- Keeps a crawler's wheel arm from bending where an M8 bolt draws it to the body.
- Body side: a flat steel boss, 22 across.
- Arm side: an aluminium face 27.0 away, with a hole 14 wide and 7.5 deep round the bolt, its mouth opened to 15.
- Two tubes beside it set the arm's true distance and must always seat first. Tube, boss and this part are each held to ±0.03.
- Bolt force: 12 kN.
- It must stay with the arm when the arm is taken off.
- Outdoors and in sewage; 400 a year.

Length is the whole point here. Three pieces at ±0.03 can add up to 0.09 mm, so the body of the spacer is 26.9 long, 0.1 under the gap. The tubes then touch first in every case, and the bolt closes only a trace before the spacer supports the arm.

It is turned from 6061 bar, 22 mm across like the boss, with a 9 mm hole for the bolt. If all 12 kN went through it, the narrowest contact would be the ring between the hole's 15 mm mouth and the 21 mm inside the chamfer. That is 170 mm², or 71 MPa, well under the alloy's yield of about 240.

A spigot of 14.03 × 7 presses into the arm's hole, so the spacer cannot drop out at a carriage change. The hole is half a millimetre deeper, so the shoulder seats and not the spigot's end.

The model, in CadQuery:

```python
"""Arm spacer."""

import cadquery as cq

CLEAR = {2: 2.4, 2.5: 2.9, 3: 3.4, 4: 4.5, 5: 5.5, 6: 6.6, 8: 9}
LEAD = 0.5  # lead-in of bores
GRIP = 0.03
ARM_X = 90
ARM_BOLT = (8, 60)
SPACER_D, SPACER_SPIGOT, SPACER_DRAW = 22, (14, 7), 0.1  # the spacers are so much short, so that the standoffs seat first
BODY_X = 42
SIDE_T = 8
SIDE_BOSS = 13
STANDOFF_X = BODY_X + SIDE_T

spacer = (
    cq.Workplane("XY")
    .circle(SPACER_D / 2)
    .extrude(ARM_X - STANDOFF_X - SIDE_BOSS - SPACER_DRAW)
    .faces(">Z")
    .edges()
    .chamfer(LEAD)
    .faces(">Z")
    .workplane()
    .circle((SPACER_SPIGOT[0] + GRIP) / 2)
    .extrude(SPACER_SPIGOT[1])
    .faces(">Z")
    .workplane()
    .hole(CLEAR[ARM_BOLT[0]])
    .faces("<Z or >Z")
    .edges()
    .chamfer(LEAD)
)

result = spacer
```
